Design the carrier that holds a joint's drive board and leads its heat into the motor case. Datum: the case's rear face, z outward, 0° at the motor leads.

- Motor case: 105.88 mm across. Its rear edge is open for the motor leads, 24 mm wide at 0° and 15 mm deep; the leads are 3 mm thick and leave at z = -11.75.
- Brake: 83 mm across, back at z = 15.5, M3 threads on a 66 mm circle at 90° and 270°. Its 2 mm lead leaves at 180°, z = 7. The heads of its own three screws, 5.5 mm across, stand on its back up to z = 18.5, on the same circle at 60°, 180° and 300°.
- Encoder rings: 55 mm across, up to z = 27.3.
- Encoder board: at 180°, 21 to 37 mm out, 24 mm wide, z = 22.5 to 24.5.
- Drive board: underside at z = 29.5, on four M3 spacers 6 mm across and 5 mm long, on a 70 mm circle from 45°. Its hot side lies on a 19 × 30 × 3 mm pad, 39 mm out at 0°.

It must come off through a 152 mm opening without touching the encoders. Still air, 0 to 40 °C outside. 800 a year.

Heat must pass from the pad to the motor case with little metal in the way, and the brake stands between them. A cup over the brake does this. I turn it from 6061-T6 tube, mill it from both ends and anodise it.

The deck is 7.5 mm thick, with its top at z = 26.5 to meet the 3 mm pad. The wall is 5 mm thick and 19 mm long below the deck. The pad heats one side only, so I count about a quarter of the ring, 84 mm, less the case's 24 mm opening: 0.019 / (167 × 0.060 × 0.005) = 0.38 K/W. An inner ledge sits on the case's rear face, and an 8 mm skirt centres the cup on the case.

Two M3 screws into the brake pull the ledge down; the deck stays 3.5 mm clear of the brake and 0.5 mm clear of its screw heads. A 56.5 mm hole passes the encoder rings. A window joined to it clears the encoder board by about 1 mm, so the cup lifts straight off. A 6 mm slot in the rim passes the brake's lead. The spacers stand in recesses 2 mm deep, which sets the board 3 mm above the deck.

The model, in build123d:

```python
"""Heat sink 40. Here z runs from the joint's seam: the case's rear face is at z = 138, and the motor leads are at 11.25 degrees."""

import math
from dataclasses import dataclass
from types import SimpleNamespace as Sizes
from build123d import *

PLAY = 0.12
LEAD_IN = 0.5
PITCH = {2.5: 0.45, 3: 0.5, 4: 0.7, 5: 0.8, 6: 1, 8: 1.25, 10: 1.5, 12: 1, 20: 1.5, 25: 1.5, 25.4: 0.794}
CLEAR = {2.5: 2.9, 3: 3.4, 4: 4.5, 5: 5.5, 6: 6.6, 8: 9, 10: 11}
HEAD = {2.5: 4.5, 3: 5.5, 4: 7, 5: 8.5, 6: 10, 8: 13, 10: 16}


def polar(radius, angle):
    return radius * math.cos(math.radians(angle)), radius * math.sin(math.radians(angle))


def circle_of(pcd, count, start=0):
    return [polar(pcd / 2, start + 360 * k / count) for k in range(count)]


def bolts(count, m, length, pcd, start=None):
    """A bolt circle; it straddles the centre lines unless it has a start angle."""
    start = 180 / count if start is None else start
    return Sizes(m=m, length=length, pcd=pcd, start=start, spots=circle_of(pcd, count, start))


ARM_SET = Sizes(
    name="arm", shaft=30, shaft_bore=24, flats=27.8, bearing=42, bearing_name="ball bearing 6806-2RS 30 x 42 x 7", seal=37, tube=22, v_ring=(30, 6), runner=(42, 25),
    snap_ring=Sizes(groove=29, thick=1.5, wall=2.3), wave=Sizes(strip=0.5, newtons=85),
    steady=(25, 32), steady_name="6705-2Z", ring=55, collar=28, pole_pairs=64, pole=1.28, m=3, brake_pcd=66, post_pcd=70, pad=(19, 30, 39),
    board=100, board_hole=20, outer_plugs=45, plug_offset=8.5, power_plug=(15, 14, 5), motor_plug=(20, 14, 8), power_pin=2.2, motor_pin=2.8,
    amps=30, motor_amps=60, core=3.4, motor_core=3, lane=5)
BEARING_WIDTH = 7
SEAL_WIDTH = 4
CAM_HUB = 8
BRAKE_RIM = 1.5
WAVE_SPRING = Sizes(waves=4, free=3.2, fitted=2)
ENCODER = Sizes(hub=(-7, 4.5), shaft_end=-1.5, motor_ring=(0.5, 5.7), output_ring=(10.3, 11.8), set_screws=(-4, 2.6, 8.1), m=3, track_gap=3.6)
ENCODER_BOARD = Sizes(z=7, thick=2, corners=[(0, -12), (12, -12), (16.5, -3.5), (16.5, 3.5), (12, 12), (0, 12)], corner=2.5, chip=3.5, plug=13,
                      m=2.5, length=6, spots=[(10, -8), (10, 8)], stud=4)
HEAT_SINK = Sizes(deck=(3.5, 11), skirt=8, gap=3, post=5, lead_slot=6, window=[(-8, -13), (12.5, -13), (17.5, -4), (17.5, 4), (12.5, 13), (-8, 13)], corner=3.5, overcut=0.2)
HUB_RISE = 1.5


def joint_size(**named):
    """One size of joint. Stations (z_...) run along its axis from the seam into the housing."""
    s = Sizes(**named)
    kit, s.leads = s.set, s.gear_bolts.start  # the motor's leads leave at this angle, the brake's opposite
    s.z_spline = s.roller + s.cup_length
    s.z_adapter = s.z_spline + s.teeth
    s.z_case = s.z_adapter + s.adapter
    s.z_bulkhead = s.z_case + s.case_flange
    s.z_seal = s.z_adapter + s.pilot_length[1] + 1.5
    s.z_spring = s.z_seal + SEAL_WIDTH
    s.z_front = s.z_spring + WAVE_SPRING.fitted
    s.z_stator = s.z_case + s.stator_gap
    s.z_stack = s.z_stator + s.winding
    s.z_rear = s.z_stack + s.stack + s.winding + 1
    s.z_located = s.z_rear + 2
    s.z_brake = s.z_located + BEARING_WIDTH
    s.z_end = s.z_brake + BRAKE_RIM
    s.z_back = s.z_brake + s.brake.length
    s.z_deck = s.z_back + HEAT_SINK.deck[1]
    s.z_board = s.z_deck + HEAT_SINK.gap
    s.z_cam = s.z_spline + 1 - CAM_HUB
    s.z_hub = -s.sink - HUB_RISE
    s.closing = s.gear_bolts.spots[:: len(s.gear_bolts.spots) // 4]  # four screws close the drive on the bench
    s.fixing = [p for p in s.gear_bolts.spots if p not in s.closing]  # the others also pass through the bulkhead
    s.clocking = [(0, -s.gear_bolts.pcd / 2)]  # two dowels in line clock the drive's five rings and the housing
    s.groove = (2.6 * s.cord, 0.8 * s.cord)  # an O-ring's groove: how much wider than its pilot, and how deep
    s.brake.bolts = bolts(3, kit.m, s.brake.screw, kit.brake_pcd, s.leads + 60)
    s.sink_bolts = bolts(2, kit.m, 12, kit.brake_pcd, s.leads + 90)
    s.posts = bolts(4, kit.m, 12, kit.post_pcd, s.leads + 45)
    return s


LARGE = joint_size(
    name="40", set=ARM_SET, skin=174, belly=181, centre=99, rim=52, slant=20, crown=44, cove=1.2, lug=0, blend=26, seam=10, bright=2.5, mouth=5, room=162, throat=152, way=130,
    sink=12, sensor=162, hub=92, spokes=(102, 3.5), rim_bolts=bolts(12, 6, 20, 148), hub_bolts=bolts(12, 6, 16, 76), dowel=6,
    gear=135, race=116, race_width=16, z_race=28, moment=800, eye=32, roller=24, cup=102, cup_length=34, teeth=17, boss=(64, 6), cup_bolts=bolts(8, 10, 20, 48),
    pilot=107, pilot_length=(4, 2.5), cord=1.5, gear_bolts=bolts(16, 6, 80, 120), closing_length=70, pins=(4, 40, 24), adapter=10, case_flange=6, bulkhead=8, can=106, can_play=PLAY,
    stator=102, air_gap=75, rotor_bore=47, stack=28, winding=4.5, stator_gap=4.5, ratio=120, torque=3.7, peak=800, watts=750,
    brake=Sizes(d=83, length=17, torque=5, watts=10, grams=480, screw=25), heat_sink=(112, 102),
    grams=dict(spline=900, cup=240, cam=420, outer=950, inner=1350, stator=700, rotor=355))  # the rotor's magnets and iron ring come on an aluminium hub


class Round(float):
    """A corner's radius in a profile; a plain number there is a chamfer."""


def segments(profile):
    """A closed profile of (diameter, z, corner) as (start, end, middle of the arc or None), in radius and z."""
    points, ends = [Vector(p[0] / 2, p[1]) for p in profile], []
    for k, (p, corner) in enumerate(zip(points, (p[2] if len(p) > 2 else 0 for p in profile))):
        back, on = (points[k - 1] - p).normalized(), (points[(k + 1) % len(points)] - p).normalized()
        if isinstance(corner, Round):
            half = math.acos(back.dot(on)) / 2
            leg = corner / math.tan(half)
            ends += [(p + back * leg, None), (p + on * leg, p + (back + on).normalized() * (corner / math.sin(half) - corner))]
        else:
            ends += [(p + back * corner, None), (p + on * corner, None)] if corner else [(p, None)]
    return [(ends[k - 1][0], end, middle) for k, (end, middle) in enumerate(ends)]


def half_section(profile, plane=Plane.XZ):
    with BuildSketch(plane) as section:
        with BuildLine():
            for start, end, middle in segments(profile):
                Line(start, end) if middle is None else ThreePointArc(start, middle, end)
        make_face()
    return section.sketch


def above(z):
    """A face at z that looks up."""
    return Plane.XY.offset(z)


@dataclass
class Holes:
    """Like holes in one face. kind: drill, tap or ream."""

    face: Plane
    spots: list
    d: float
    depth: float
    kind: str = "drill"
    through: bool = True
    counterbore: tuple = ()
    countersink: float = 0
    pointed: bool = False

    @property
    def core(self):
        return round((self.d - PITCH[self.d]) * 20) / 20

    @property
    def core_depth(self):
        return self.depth + 3 * PITCH[self.d]


def clearance(face, spots, m, depth, sunk=False):
    return Holes(face, spots, CLEAR[m], depth, counterbore=(HEAD[m] + 1, m + 0.5) if sunk else ())


def hole_profile(h):
    if h.counterbore:
        mouth = [(h.counterbore[0], 0), (h.counterbore[0], -h.counterbore[1]), (h.d, -h.counterbore[1])]
    else:
        mouth = [(h.countersink, 0), (h.d, (h.d - h.countersink) / 2)] if h.countersink else [(h.d, 0)]
    floor = [(h.core, -h.depth), (h.core, -h.core_depth), (0, -h.core_depth)] if h.kind == "tap" and not h.through else [(0, -h.depth - 0.3 * h.d * h.pointed)]
    return [(0, 0), *mouth, (h.d, -h.depth), *floor]


def drill(groups):
    """Cuts the holes from the part that is being built."""
    cutters = [(h, turned(hole_profile(h))) for h in groups]
    if cutters:
        add([h.face.location * Pos(*p) * cutter for h, cutter in cutters for p in h.spots], mode=Mode.SUBTRACT)


def turned(profile, holes=()):
    with BuildPart() as piece:
        revolve(half_section(profile), Axis.Z)
        drill(holes)
    return piece.part


def rounded_outline(corners, radius):
    with BuildSketch() as outline:
        Polygon(*corners, align=None)
        fillet(outline.vertices(), radius)
    return outline.sketch


def encoder_board_place(s):
    """It stands on two posts on the brake and passes the bulkhead's bore with the drive. Its chips lie midway between the rings' two tracks."""
    master_track = s.set.pole_pairs * s.set.pole / math.pi
    return Rot(0, 0, s.leads + 180) * Pos(master_track - ENCODER.track_gap / 2 - ENCODER_BOARD.chip, 0, s.z_back + ENCODER_BOARD.z)


def heat_sink_profile(s):
    (outside, inside), mouth, under, hole = s.heat_sink, s.z_end - HEAT_SINK.skirt, s.z_back + HEAT_SINK.deck[0], s.set.ring + 1.5
    return [(s.can, mouth, LEAD_IN), (outside, mouth, LEAD_IN), (outside, s.z_deck, LEAD_IN), (hole, s.z_deck, 0.3), (hole, under), (inside, under), (inside, s.z_end), (s.can, s.z_end)]


def encoder_window(s):
    """The heat sink goes on and comes off over the encoder board, and touches neither it nor the rings."""
    with BuildSketch(Plane(encoder_board_place(s))) as window:
        add(rounded_outline(HEAT_SINK.window, HEAT_SINK.corner))
    return window.sketch


def brake_lead_slot(s):
    """Angle, from and to."""
    return s.leads + 180, s.z_end - HEAT_SINK.skirt, s.z_brake + s.brake.length / 2 + 3


def heat_sink_holes(s):
    top, thick, m = above(s.z_deck), HEAT_SINK.deck[1] - HEAT_SINK.deck[0], s.set.m
    in_wall = s.posts.pcd > s.heat_sink[1]
    return [clearance(top, s.sink_bolts.spots, m, thick, sunk=True),
            Holes(top, s.posts.spots, m, thick + in_wall, "tap", not in_wall, (2 * m + 0.1, HEAT_SINK.post - HEAT_SINK.gap))]


s = LARGE

angle, z0, z1 = brake_lead_slot(s)
with BuildPart() as sink:
    revolve(half_section(heat_sink_profile(s)), Axis.Z)
    extrude(encoder_window(s), s.z_back + ENCODER_BOARD.z - s.z_end + HEAT_SINK.overcut, both=True, mode=Mode.SUBTRACT)
    with Locations(Pos(0, 0, z0) * Rot(0, 0, angle)):
        Box(s.can, HEAT_SINK.lead_slot, z1 - z0, align=(Align.MIN, Align.CENTER, Align.MIN), mode=Mode.SUBTRACT)
    drill(heat_sink_holes(s))

result = sink.part
```
